A welding fixture stands on eight tube legs, and each leg needs a foot that joins it to a turntable. The leg is a tube of 88.9 mm with a 5 mm wall, welded upright on the middle of your part. Take that middle as datum. The table has four M16 threads on a 100 mm square around it, and at two of the eight feet a 20 mm locating pin in the centre. Any foot may be one of those two.

The loaded fixture weighs up to 1,260 kg. Assume that only four feet bear, so 3.1 kN each. Welding will pull the frame, yet all eight undersides must end up in one plane. The screws are tightened from above, beside the tube. We need 16 a year.

The load is small; what matters is flatness and room for a spanner. The pad is a 140 mm square of S235, laser cut, with 15 mm corner radii. It is 12 mm thick when finished. The blank has 3 mm more, which is faced off once the frame is welded and stress relieved, all eight in one set-up.

Four 17.5 mm holes on the 100 mm square clear the M16 screws. Their centres lie 71 mm from the middle and the tube's wall at 44 mm, which leaves 26 mm for head and socket. Outside each hole 11 mm of plate remains. The holes clear the screws by only 0.75 mm all round, and welding can shift a foot by more. So the laser leaves them out, and they are drilled in the same set-up as the facing.

The central 20 H7 bore is made in the same set-up as the facing. Every pad gets it, so there is only one kind.

The model, in FreeCAD:

```python
"""Mounting pad."""

import FreeCAD as App
import Part
from FreeCAD import Vector

CLEARANCE = {5: 5.5, 6: 6.6, 8: 9, 10: 11, 12: 13.5, 16: 17.5}
LEG_PAD = 140
LEG_PAD_THICK = 12
LEG_PAD_PITCH = 100
LEG_BORE = 20                                           # H7; two opposite pads take the table's round and relieved locating pins


def hole(x, y, radius):
    return Part.makeCylinder(radius, LEG_PAD_THICK + 2, Vector(x, y, -LEG_PAD_THICK / 2 - 1))


pad = Part.makeBox(LEG_PAD, LEG_PAD, LEG_PAD_THICK, Vector(-LEG_PAD / 2, -LEG_PAD / 2, -LEG_PAD_THICK / 2))
corners = [e for e in pad.Edges if abs(e.CenterOfMass.z) < 0.001]
pad = pad.makeFillet(15, corners)

holes = [hole(x, y, CLEARANCE[16] / 2)
         for x in (-LEG_PAD_PITCH / 2, LEG_PAD_PITCH / 2)
         for y in (-LEG_PAD_PITCH / 2, LEG_PAD_PITCH / 2)]
holes.append(hole(0, 0, LEG_BORE / 2))

result = pad.cut(holes)
Part.show(result)
```
